Between a small motor and a lead screw, this intermediate gear turns at up to 2,300 rpm, carrying 0.08 N m in normal work and 0.22 N m in a jam. It runs greased on a fixed 3 mm pin, through two pressed-in bronze bushes 5 mm outside and 4 mm long, between two shims 9.3 mm apart. From the rear shim, a 14-tooth pinion (module 0.6, 20 degrees, profile shift +0.3) lies at -0.3 to 4.2 mm, 14.4 mm off the pin, and a 44-tooth unshifted gear at 4.9 to 8.9 mm, 18.6 mm off on the other side. The yearly need is 20,000.

The centre distances settle the teeth: 2 x 14.4 / 0.6 - 14 = 34 for the wheel, and 2 x 18.6 / 0.6 - 44 = 18 for the step. The wheel takes a shift of -0.3 to match its pinion.

The wheel is 3.6 mm wide, inside the pinion's 4.5 mm, and the step is 5.4 mm, which covers the large gear with room for float. Total length is 9 mm, leaving 0.15 mm each way.

The step's teeth begin right at the wheel's face, where a hob could not run out. Pressing on two lower punches forms both, and 20,000 a year carries the tool. In a jam the step sees 0.22 / 0.0054 = 41 N, roughly 55 MPa at the tooth root, which is light for hardened sintered steel. The 5 mm bore is honed for the bushes and leaves 2.1 mm of wall under the teeth.

The model, in CadQuery:

```python
"""Stepped gear."""

import math
import cadquery as cq

LEAD_IN = 0.3
MODULE = 0.6
PRESSURE_ANGLE = 20
BACKLASH = 0.12
WHEEL_TEETH = 34
STEP_TEETH = 18
PINION_SHIFT = 0.3
WHEEL_W = 3.6
STEP_W = 5.4
STEP_BORE = 5


def polar(r, angle, x=0):
    return x + r * math.cos(math.radians(angle)), r * math.sin(math.radians(angle))


def gear_outline(teeth, shift=0):
    """Involute teeth with round roots; one tooth points along x."""
    pitch_r, alpha = MODULE * teeth / 2, math.radians(PRESSURE_ANGLE)
    base_r, tip_r, foot_r, root_r = pitch_r * math.cos(alpha), *(pitch_r + MODULE * (shift + k) for k in (1, -1, -1.25))
    thick = MODULE * (math.pi / 2 + 2 * shift * math.tan(alpha)) - BACKLASH / 2

    def half_angle(r):
        roll = math.acos(min(base_r / r, 1))
        return math.degrees(thick / 2 / pitch_r + math.tan(alpha) - alpha - math.tan(roll) + roll)

    radii = [foot_r + (tip_r - foot_r) * k / 5 for k in range(6)]
    outline = cq.Workplane("XY").moveTo(*polar(foot_r, -half_angle(foot_r)))
    for middle in (360 * k / teeth for k in range(teeth)):
        rising, falling = ([polar(r, middle + side * half_angle(r)) for r in radii[::-side]] for side in (-1, 1))
        outline = (
            outline.spline(rising[1:], includeCurrent=True)
            .threePointArc(polar(tip_r, middle), falling[0])
            .spline(falling[1:], includeCurrent=True)
            .threePointArc(
                polar(root_r, middle + 180 / teeth),
                polar(foot_r, middle + 360 / teeth - half_angle(foot_r)),
            )
        )
    return outline.close()


wheel = gear_outline(WHEEL_TEETH, -PINION_SHIFT).extrude(WHEEL_W)
step = (
    gear_outline(STEP_TEETH)
    .extrude(STEP_W)
    .rotate((0, 0, 0), (0, 0, 1), 180 / STEP_TEETH)
    .translate((0, 0, WHEEL_W))
)

result = (
    wheel.union(step)
    .faces(">Z")
    .workplane(origin=(0, 0, 0))
    .cskHole(STEP_BORE, STEP_BORE + 2 * LEAD_IN, 90)
)
```
